- Road wheel for a light solar car, pushed on to its axle by a pupil with no more than 100 N.
- Datum: middle plane of the rim, z positive away from the car.
- The axle is a 3 mm steel rod with 0.3 mm end chamfers. It ends at z = −3, must stop there, and may not show from outside.
- The wheel's inner end runs against a 6 mm tube or a 7.5 mm flange at z = −11.
- The axle's centre is 18.5 mm above the floor.
- Loads: 16 N upward at the tread, 20 N sideways at the rim, and 2.3 mN m of drive torque.
- Smooth floors, indoors and out, dry.
- The mould has two parts and no side movements.
- 80,000 a year.

The axle height fixes a 37 mm wheel. At 80,000 a year it is injection moulded, with three tapered spokes instead of a disc to save mass. If one spoke takes the whole 20 N sideways push, it sees 20 × 6.7 / 2.7 = 50 MPa where it is 3 mm thick. Acetal bears that, while polypropylene would yield.

The hub reaches in to z = −11. Its bore is blind and stops the axle at z = −3, with 1.5 mm of plastic covering the end. The first 5 mm of the bore is eased to 3.04 mm and starts the rod straight. Three crush ribs at 2.8 mm then grip over 3 mm, and a 2.9 mm ring at the end bears over only 0.5 mm. This keeps the push low while allowing for scatter in both pieces.

The rim is 3.1 mm wide with a flat inner face. Fine ribs 0.25 mm high run across the tread. The hub has 1° of draft each way from the parting, which follows the dished spokes.

The part in CadQuery (millimetres):

```python
"""Wheel."""

import math
import cadquery as cq

TRACK = 101
LEAD_IN = 0.3
SEAT_EASE = 0.04
RIB_PRESS = 0.2  # more than seat and mate scatter together
RING_PRESS = 0.1
RING_GRIP = 0.5  # the length that bears
RING_L = RING_GRIP + LEAD_IN
RIBS = 3
RIB_D = 0.4
RIB_L = 3  # the plain length ahead of them starts the fit straight
AXLE_D = 3
AXLE_L = 95
WHEEL_D = 37
RIM_D = 3.4
RIM_BACK = 1.4  # the rim's flat inner face
TREAD_W = 1.6
TREAD_RIBS = 120
TREAD_RIB_H = 0.25
RIM_INNER_R = 14.8
GATE_RIBS = 2  # run together into a land for the gate
DIMPLES = 24
DIMPLE_D = 1
DIMPLE_L = 1.6
DIMPLE_DEPTH = 0.3
HUB_D = 7.6
HUB_IN = 11
HUB_OUT = 0.5
HUB_NOSE_R = 1.2
HUB_CUP_D = 3.4
HUB_CUP_DEPTH = 2
HUB_BORE_FLOOR = (AXLE_L - TRACK) / 2  # the axle's end stops here
SPOKES = 3
SPOKE_ROOT_D = 4.4
SPOKE_TIP_D = 2.4
SPOKE_DISH = 2
SPOKE_BLEND_R = 0.6
SPOKE_SUNK = 1.2  # how far its ends run into hub and rim
DRAFT = 1


def crush_ribs(d, side, start, end):
    """Ribs along z that press on a mate of diameter d: outward from a spigot (side 1), or inward from a bore (side -1)."""
    return (
        cq.Workplane("XY", origin=(0, 0, start))
        .polarArray((d + side * (RIB_PRESS - RIB_D)) / 2, 0, 360, RIBS)
        .circle(RIB_D / 2)
        .extrude(end - start)
        .faces("<Z")
        .edges()
        .chamfer(LEAD_IN / 2)
    )


def push_bore(d, mouth, grip, end):
    """The room of a bore for a shaft of diameter d, up the z axis: eased from mouth, ribbed from grip, with the ring at its end."""
    eased, ring = (d + SEAT_EASE) / 2, (d - RING_PRESS) / 2
    return (
        cq.Workplane("XZ")
        .transformed(rotate=(0, 180 / RIBS, 0))
        .polyline([
            (0, mouth), (eased + LEAD_IN / 2, mouth), (eased, mouth + LEAD_IN), (eased, end - RING_L - LEAD_IN),
            (ring, end - RING_L), (ring, end), (0, end),
        ])
        .close()
        .revolve(360, (0, 0, 0), (0, 1, 0))
        .cut(crush_ribs(d, -1, grip, end))
    )


rim_r = RIM_INNER_R + RIM_D / 2
tread = []
for k in range(GATE_RIBS, 2 * TREAD_RIBS - GATE_RIBS + 1):
    r, angle = WHEEL_D / 2 - TREAD_RIB_H * (k % 2), math.pi * k / TREAD_RIBS
    tread.append((r * math.cos(angle), r * math.sin(angle)))
lean = math.tan(math.radians(DRAFT))
root, tip = cq.Vector(HUB_D / 2, 0, -SPOKE_DISH), cq.Vector(RIM_INNER_R, 0, 0)
way = (tip - root).normalized()
spoke = cq.Solid.makeCone(
    SPOKE_ROOT_D / 2, SPOKE_TIP_D / 2, (tip - root).Length + 2 * SPOKE_SUNK, root - way * SPOKE_SUNK, way
)
spokes = cq.Workplane("XY").polarArray(0, 0, 360, SPOKES).eachpoint(lambda loc: spoke.moved(loc))

hub = (
    cq.Workplane("XZ")
    .transformed(rotate=(0, 180 / SPOKES, 0))
    .polyline([
        (0, -HUB_IN), (HUB_D / 2 - lean * (HUB_IN - SPOKE_DISH), -HUB_IN), (HUB_D / 2, -SPOKE_DISH),
        (HUB_D / 2 - lean * (HUB_OUT + SPOKE_DISH), HUB_OUT), (HUB_CUP_D / 2, HUB_OUT),
        (HUB_CUP_D / 2 - LEAD_IN, HUB_OUT - HUB_CUP_DEPTH), (0, HUB_OUT - HUB_CUP_DEPTH),
    ])
    .close()
    .revolve(360, (0, 0, 0), (0, 1, 0))
    .faces(">Z")
    .edges(cq.selectors.RadiusNthSelector(-1))
    .fillet(HUB_NOSE_R)
)

back_w = math.sqrt((RIM_D / 2) ** 2 - RIM_BACK**2)  # half the width of the flat
rim = (
    cq.Workplane("XZ")
    .transformed(rotate=(0, 180 / SPOKES, 0))
    .moveTo(rim_r + back_w, -RIM_BACK)
    .threePointArc((rim_r, RIM_D / 2), (rim_r - back_w, -RIM_BACK))
    .close()
    .revolve(360, (0, 0, 0), (0, 1, 0))
)
tread_ring = (
    cq.Workplane("XY", origin=(0, 0, -TREAD_W / 2))
    .polyline(tread)
    .close()
    .circle(rim_r)
    .extrude(TREAD_W)
)

# the spokes meet hub and rim in the only free curves
wheel = rim.union(tread_ring).union(hub).union(spokes).edges("%BSPLINE").fillet(SPOKE_BLEND_R)

dimple = cq.Solid.makeCylinder(
    DIMPLE_D / 2,
    DIMPLE_L,
    cq.Vector(-DIMPLE_L / 2, 0, DIMPLE_DEPTH - RIM_BACK - DIMPLE_D / 2),
    cq.Vector(1, 0, 0),
)
dimples = cq.Workplane("XY").polarArray(rim_r, 0, 360, DIMPLES).eachpoint(lambda loc: dimple.moved(loc))

result = (
    wheel.cut(dimples)
    .cut(push_bore(AXLE_D, -HUB_IN, HUB_BORE_FLOOR - RIB_L, HUB_BORE_FLOOR))
    .faces("<Z")
    .edges(cq.selectors.RadiusNthSelector(0))
    .chamfer(LEAD_IN)
)
```
